Below the bed of a large cutting machine, one half of the side must be closed against lint and hands. The cover should come off for service.

With x from the machine's middle and z from the floor:
- The frame's outer face is flat. The middle leg ends at x 50, and a corner plate stands at x 1,480.
- M5 threads in the frame at x 150, 565, 705, 1,120 and 1,400, each at z 160 and 628.
- Brackets begin at z 645; foot plates end at z 120.
- It carries nothing, but gets kicked.
- It is used on the left and on the right; 600 a year in all.

A flat sheet is enough, because the frame behind it is flat and the ten screws are never more than 468 mm apart. I use 1.5 mm DC01, laser cut and powder coated, with no bends.

It measures 1,428 x 520 mm. It starts flush with the middle leg and stops 2 mm short of the corner plate. The top edge, at z 640, stays 5 mm under the brackets.

The holes are 6.6 mm for M5 screws. That 1.6 mm of play matters over a welded frame nearly 1.5 m long. With no flange there is no inside or outside, so one panel fits both sides of the machine.

CAD program (build123d, mm):

```python
"""Long panel; x from the machine's middle, z from the panel's lower edge, which is 120 above the floor."""

from build123d import *

CLEAR = {3: 3.4, 4: 4.5, 5: 5.5, 6: 6.6, 8: 9, 10: 11, 12: 13.5, 14: 15.5}
SKIN = 1.5
BED_L = 2960
LEG_TUBE = (100, 100, 4)
LEG_XS = (-1270, 0, 1270)
LEG_Z = 120
LOW_Z = 160
STUB_L = BED_L / 2 - LEG_XS[2] - LEG_TUBE[0] / 2
STUB_X = (BED_L - STUB_L) / 2
PANEL_Z, PANEL_SCREW_XS, PANEL_SCREW_ZS = (LEG_Z, 640), (150, 565, 705, 1120, STUB_X), (LOW_Z, 628)
LONG_PANEL = (50, 1478)
X, Y, Z = Vector(1, 0, 0), Vector(0, 1, 0), Vector(0, 0, 1)
CUT = Mode.SUBTRACT
ON_BASE = (Align.CENTER, Align.CENTER, Align.MIN)


def about(size, middle=0):
    """The span of that size about a middle."""
    return middle - size / 2, middle + size / 2


def at(point, z=Z, x=None):
    """A place with its z and x turned those ways."""
    return Plane(point, x_dir=x if x is not None else (Y if abs(z.X) > 0.1 else X), z_dir=z).location


def block(x, y, z, mode=Mode.ADD):
    with Locations((x[0], y[0], z[0])):
        Box(x[1] - x[0], y[1] - y[0], z[1] - z[0], align=Align.MIN, mode=mode)


def boss(points, way, d, length, mode=Mode.ADD):
    with Locations(*[at(p, way) for p in points]):
        Cylinder(d / 2, length, align=ON_BASE, mode=mode)


def drill(points, way, d, depth):
    boss(points, way, d, depth, CUT)


def base_panel(span):
    block(span, about(SKIN), (0, PANEL_Z[1] - PANEL_Z[0]))
    drill([(x, SKIN / 2, z - PANEL_Z[0]) for x in PANEL_SCREW_XS if span[0] < x < span[1] for z in PANEL_SCREW_ZS], -Y, CLEAR[6], SKIN)


with BuildPart() as p:
    base_panel(LONG_PANEL)

result = p.part
```
